A plastic terminal box is screwed onto the flat aluminium pad of a motor. Seal the joint to IP65. The pad's centre is the datum, x across and y toward the motor's rear.
- The box's foot has a rebate 1 mm deep, shaped as a cross: 17 x 17.2 mm and 25.6 x 8.6 mm, overlapping. A 1 mm ledge along its edge does the pressing. The middle is open.
- The box's screws lie outside the cross.
- A socket with a flange of 13.3 x 5.8 mm sits on the pad at (0, 4.6).
- A round earth boss, 5.6 mm diameter at its top, 5.8 at its foot and 1.4 high, stands at (8.5, 0).
- The seal must stay in place while the box is off.
- Pad up to 110 °C; 50,000 a year.

A bare cord round this cross would fall out of place whenever the box came off. The seal is a mat instead, with openings that fit round the socket's flange and the earth boss, so those two hold it.

Only the edge has to seal. There a rim 1 mm wide stands 1.3 mm high, and the rebate squeezes it to 1 mm, or 23%. The middle of the mat is 0.8 mm thick and is not pressed, which keeps the load on the small screws low.

The outline is 0.1 mm inside the rebate all round, to let it enter freely. The stepped section cannot be cut from sheet, so the part is moulded. FKM stands the hot pad.

The model, in build123d:

```python
"""Box seal. A mat over the pad, held in place by the socket and the earth boss; the rebate in the box's foot presses its raised rim."""

from build123d import *

EARTH = (8.5, 0)
EARTH_BOSS_D = 5.6
GLUE = 0.05
BOX_W = 27.2
BOX_L = 18.8
BOX_AT = 60.9
BOX_RECESS = 4.6
BOX_WALL = 1.8
BOX_GASKET_T, BOX_MAT_T = 1.3, 0.8  # the gasket's rim and its middle
BOX_LEDGE = 1
SOCKET_AT = 65.5
SOCKET_W = 13
SOCKET_T = 4.6
SOCKET_R = 1.7
SOCKET_FLANGE = 0.6
SOCKET_Y = SOCKET_AT - BOX_AT


def box_plan(grow=0):
    """The cross-shaped opening inside the box's ledge, grown all round."""
    with BuildSketch() as plan:
        Rectangle(BOX_W - 2 * BOX_RECESS - 3 + 2 * grow, BOX_L - 2 * BOX_WALL + 2 * grow)
        Rectangle(BOX_W - 2 * BOX_WALL + 2 * grow, BOX_L - 2 * BOX_RECESS - 3 + 2 * grow)
        fillet(plan.vertices(), 0.8)
    return plan.sketch


def socket_flange(grow=0):
    with BuildSketch() as flange:
        RectangleRounded(SOCKET_W + SOCKET_FLANGE / 2 + 2 * grow, SOCKET_T + 2 * (SOCKET_FLANGE + grow), SOCKET_R + SOCKET_FLANGE + grow)
    return flange.sketch


with BuildPart() as gasket:
    with BuildSketch():
        add(box_plan(BOX_LEDGE - 0.1))
        with Locations((0, SOCKET_Y)):
            add(socket_flange(GLUE), mode=Mode.SUBTRACT)
        with Locations(EARTH):
            Circle(EARTH_BOSS_D / 2 + 0.1, mode=Mode.SUBTRACT)
    extrude(amount=BOX_GASKET_T)
    extrude(Plane.XY.offset(BOX_MAT_T) * box_plan(-0.1), amount=BOX_GASKET_T, mode=Mode.SUBTRACT)

result = gasket.part
```
